Two small steel fittings, a folded bracket and a leaf spring, are each held by one of these inside a forged handle of hand shears. That makes 60,000 a year.

- Under the head: the fitting, 1.2 mm thick, then 3.8 mm of handle.
- Hole: 2.6 mm through both, with a 90 degree countersink opening to 3.8 mm at the outside of the handle.
- That outside is gripped by the palm, so nothing may stand proud of it.
- In the bracket, the head must sit on a flat only 4 mm wide between two bends.
- Greatest pull along the axis: about 120 N, from the leaf spring prying at its foot.
- The joint is never undone, and sees rain and oil.

A permanent joint with a flush outer end calls for a rivet closed into the countersink. It is cold-headed in soft C10C steel, which spreads into the cone without splitting, and is then dressed level with the handle.

The shank is 2.5 mm, so it enters the 2.6 mm hole easily. At 120 N it carries 120 / 4.9 = 24 MPa. From under the head to the finished end is 5 mm, the whole stack. The closed end fills the 3.8 mm cone.

The head is 3.9 mm across, as wide as the flat between the bracket's bends allows, and 1 mm high with a 0.3 mm chamfer.

CAD program (OpenSCAD, mm):

```openscad
// Fixing rivet. The tail is peened into the handle's countersink.

$fn = 96;

// the two sunk rivets of bracket and leaf
rivet_d = 2.5;
rivet_grip = 5;
rivet_head_d = 3.9;
rivet_head_h = 1;
rivet_sink = 3.8;

rivet_body = [
    [0, rivet_head_h],
    [rivet_head_d / 2 - 0.3, rivet_head_h],
    [rivet_head_d / 2, rivet_head_h - 0.3],
    [rivet_head_d / 2, 0],
    [rivet_d / 2, 0]
];

module rivet() {
    rotate_extrude()
        polygon(concat(rivet_body, [
            [rivet_d / 2, (rivet_sink - rivet_d) / 2 - rivet_grip],
            [rivet_sink / 2, -rivet_grip],
            [0, -rivet_grip]
        ]));
}

rivet();
```
